A round 6.5 mm lead passes through a plastic plate into a motor's encoder cover, and this part seals it there against water jets and oil mist. The plate is 2 mm thick with a 7.6 mm hole, whose centre lies 0.7 mm below the plate's middle; under the plate, centred on it, the cover has a recess 12.4 mm wide and 1.25 mm deep, with a passage for the lead in its floor. A metal ring crimped on the lead, a hexagon 8.6 mm across its flats, lies in the mouth of that passage, against the back of this part. The passage keeps it from twisting, and a pull on the lead presses it through this part against the plate. The lead is threaded through before its plugs go on, and 30,000 are needed a year.

Water could come in along the lead or under the plate, and one nitrile moulding closes both ways.

The neck is 7.9 mm across for the 7.6 mm hole, and its bore is the lead's own 6.5 mm. Pushing it into the plate therefore presses the rubber 0.15 mm inward all round the jacket. It is long enough to pass right through the plate and stand about 1 mm proud, and its tip is chamfered to start it in the hole.

The collar is 12 mm square with 3 mm corners and 1.5 mm thick. In the 1.25 mm recess the plate squeezes it by a sixth. The collar is centred on the plate and the neck sits 0.7 mm off its middle, to follow the hole. A pull on the lead squeezes the collar between the ring and the plate; the ring, 1 mm wider than the hole, cannot follow the lead out.

The mould parts at the collar's face, so the neck has no flash line along it that could leak.

CAD program (CadQuery, mm):

```python
"""Cable bush. The collar stands on z = 0; the neck points out along the cable."""

import cadquery as cq

lead_low = 0.7  # the lead's axis, at x = y = 0, lies this far below the plate's middle; +y points up the plate
cable_d = 6.5
bush_d = 7.9
bush_l = 4.2
bush_collar_t = 1.5
bush_collar = 12
bush_collar_r = 3

collar = (
    cq.Workplane("XY")
    .center(0, lead_low)
    .rect(bush_collar, bush_collar)
    .extrude(bush_collar_t)
    .edges("|Z")
    .fillet(bush_collar_r)
)

bush_neck = cq.Workplane("XY").circle(bush_d / 2).extrude(bush_l).faces(">Z").chamfer(0.3)

bore = cq.Workplane("XY").circle(cable_d / 2).extrude(bush_l)

result = collar.union(bush_neck).cut(bore)
```
